A small quadcopter looks for walls on its left, on its right and ahead by sending infrared pulses and listening for the echo. This part sends them; 600,000 a year.

- Side seats: a round notch 5.06 across in the outer wall. A gap of 1.3 between two ribs, which starts 6.7 inside the wall's outer face, fixes the part along its axis.
- Front seat: a round hole 5.08 across, entered from inside.
- The light must leave in a forward beam, past a wall about 1 mm thick.
- Two wires are soldered to the rear. The side seats have 9 free behind the flange; in the front seat it is 8.4 from the wall's inner face to a chip on a circuit board.
- 940 nm, pulses of 29 mA from a 3.7 V supply through a resistor.
- Indoors, 0 to 40 °C.

All three seats are round and about 5 mm across, which is a common LED package, so I buy one instead of having a special made. The body is cast epoxy that lets 940 nm through.

It is 5.0 across and stands 7.6 ahead of its flange, so the tip just passes through the side walls. The front is a full dome, which gathers the light into a forward beam.

The flange, 5.8 across and 1.0 thick, fixes the depth: it drops between the side ribs with 0.3 to spare. In the front seat it stays behind the wall, and glue holds the depth instead.

Two legs, 0.5 square and 2.54 apart, are cut to 4 behind the flange, 3 clear and 1 for the joint. Lamps of this kind commonly need 2 to 3 between epoxy and solder, or the heat can loosen the legs and break the bond wire inside; legs of 1.2 would leave only 0.2. The side seats have room for 4. In the front seat, a flange 5.0 behind the wall would need 5.0 + 1.0 + 4 = 10.0, and there is 8.4. So I ask the nose's designer to have the front lamp glued with its flange 2.5 behind the wall, where it takes 2.5 + 1.0 + 4 = 7.5. Its tip then stands 7.6 - 2.5 - 1 = 4.1 out of the wall, in the recess under the nose. A rating of 50 mA covers the 29 mA pulses.

The model, in CadQuery:

```python
"""IR emitter."""

import cadquery as cq

LAMP_D, LAMP_L, FLANGE_D = 5, 7.6, 5.8  # 5 mm round package
legs = (-1.27, 1.27)

lamp = (
    cq.Workplane("XY")
    .circle(LAMP_D / 2)
    .extrude(LAMP_L)
    .faces(">Z")
    .edges()
    .fillet(LAMP_D / 2 - 0.01)
)
flange = cq.Workplane("XY").circle(FLANGE_D / 2).extrude(-1)
leads = (
    cq.Workplane("XY", origin=(0, 0, -1))
    .pushPoints([(x, 0) for x in legs])
    .rect(0.5, 0.5)
    .extrude(-4)  # 3 clear of the epoxy, 1 for the joint
)

result = lamp.union(flange).union(leads)
```
